Three motor leads, each 2.1 mm thick, lie side by side at 2.2 mm pitch along the flat top of a drone's arm. They need a lid that keeps them down and protects them from twigs and propeller wash. The arm is 9.5 mm wide, and its clear straight run is 60 mm long.

The lid must come off in the field when an arm is changed, without damage to the leads, and no screw may weaken the arm. It lives in full sun between -10 and +40 °C and carries no load beyond a knock. With four arms per aircraft we use 4,000 a year.

One constant section does the whole job, so I extrude a channel in ASA, which stands sunlight, and saw it to length. At 48 mm each, a year's 4,000 pieces take less than 200 m of profile plus the saw cuts.

The leads are 6.5 mm wide together. The channel is 7.6 mm wide and 2.4 mm high inside, so it clears them by about half a millimetre a side and does not pinch. Walls and roof are all 1.1 mm, and the corners keep that thickness with 0.5 mm radius inside and 1.6 mm outside, so the profile cools evenly and twigs slide off.

Outside it measures 9.8 x 3.5 mm, so each wall stands almost wholly on the 9.5 mm arm. Adhesive tape under the walls holds it and peels off when the arm is changed. The 48 mm length leaves room at both ends of the run, where the leads bend away.

The model, in CadQuery:

```python
"""Wire cover."""

import cadquery as cq

COVER_W = 9.8
COVER_H = 3.5
COVER_WALL = 1.1
COVER_L = 48

inner, h = COVER_W - 2 * COVER_WALL, COVER_H - COVER_WALL

channel = (
    cq.Workplane("XY")
    .box(COVER_L, inner, h, centered=(False, True, False))
    .edges("|X and >Z")
    .fillet(0.5)
)

cover = (
    cq.Workplane("XY")
    .box(COVER_L, COVER_W, COVER_H, centered=(False, True, False))
    .edges("|X and >Z")
    .fillet(1.6)
    .cut(channel)
)

result = cover
```
